Each folding arm of the drone is locked by a hand lever that pulls a turnbuckle past dead centre. You have the lever.

Measure from its pivot, a 6 mm shoulder screw between fork ears 68.9 mm apart. The turnbuckle's eye, 12 mm round and 19.6 mm wide, turns on a 6 mm spring pin that the lever holds, parallel to the pivot and 90 mm from it. With the lever shut, the free end lies 112 mm out, between a toe 7 mm to the arm's side of the pivot line and a sprung hook 12.3 mm to the outside.

The arm's round end sits close behind the pivot, so leave the middle 40 mm open there on the arm's side. The turnbuckle loads the lever with up to 510 N along its length. It is worked by gloved hands, in dust and wash water. Volume: 200,000 a year.

510 N along the lever is a small load: even one side wall alone, with 3.6 x 13 mm left beside the pin hole, would see only 11 MPa. Stiffness, grip and a cheap shape decide, so this is an A380 die casting.

It is a channel, open toward the arm, with 3.6 mm walls and a 3 mm back. The turnbuckle lies inside it when shut. Near the pivot the lever is 67.8 mm wide, so its two legs fill the fork with about half a millimetre of play on each side. It tapers to 28 mm at the tip, which leaves about 20 mm inside for the eye and makes a handle. At 19 mm deep the tip fits between toe and hook.

A notch 44 mm wide clears the arm's end behind the pivot. The pivot holes are 6.1 mm, so the legs turn freely on the shoulder. The hole for the spring pin is reamed to 6 mm through both walls, so that the pin grips.

CAD program (CadQuery, mm):

```python
"""Lock lever."""

import math
import cadquery as cq

LEVER_PIN = 90
LEVER_L = 112
LEVER_IN = -7
LEVER_OUT = 12
LEVER_TIP = 14


def outline(corners, height, inset=0):
    """A wire through corners (x, y, radius), drawn in by inset."""
    spots = [cq.Vector(x, y) for x, y, _ in corners]
    runs = []
    for k, (_, _, r) in enumerate(corners):
        come = (spots[k] - spots[k - 1]).normalized()
        go = (spots[(k + 1) % len(spots)] - spots[k]).normalized()
        spot = spots[k] + cq.Vector(0, 0, 1).cross(come + go) * (inset / (1 + come.dot(go)))
        radius = max(r - inset * math.copysign(1, come.cross(go).z), 0.3)
        half = come.getAngle(go) / 2
        reach = radius * math.tan(half)
        middle = spot + (go - come).normalized() * (radius * (1 / math.cos(half) - 1))
        runs.append([(p.x, p.y) for p in (spot - come * reach, middle, spot + go * reach)])
    wire = cq.Workplane("XY", origin=(0, 0, height)).moveTo(*runs[0][0])
    for k, (start, middle, end) in enumerate(runs):
        if k:
            wire = wire.lineTo(*start)
        wire = wire.threePointArc(middle, end)
    return wire.close().val()


def pad(corners, start, end, draft, inset=0):
    """A solid between two heights; draft narrows it toward the end."""
    narrowed = inset + (end - start) * math.tan(math.radians(draft))
    wires = [outline(corners, start, inset), outline(corners, end, narrowed)]
    return cq.Workplane(obj=cq.Solid.makeLoft(wires, True))


LEVER = [
    (-8, -33.9, 4),
    (14, -33.9, 8),
    (68, -LEVER_TIP, 20),
    (LEVER_L, -LEVER_TIP, 5),
    (LEVER_L, LEVER_TIP, 5),
    (68, LEVER_TIP, 20),
    (14, 33.9, 8),
    (-8, 33.9, 4),
]

# The lever's hollow, and the notch that clears the arm's round end
hollow = pad(LEVER, LEVER_IN, LEVER_OUT - 3, 1.5, inset=3.6)
notch = (
    cq.Workplane("XY", origin=(-6, 0, LEVER_IN))
    .rect(12, 44)
    .extrude(-LEVER_IN, taper=10)
)

# Cross holes through both side walls: the pivot and the reamed pin hole
holes = (
    cq.Workplane("XZ")
    .circle(6.1 / 2)
    .moveTo(LEVER_PIN, 0)
    .circle(6 / 2)
    .extrude(35, both=True)
)

lever = (
    pad(LEVER, LEVER_IN, LEVER_OUT, 1.2)
    .faces(">Z")
    .edges()
    .chamfer(0.4)
    .cut(hollow)
    .cut(notch)
    .cut(holes)
)

result = lever
```
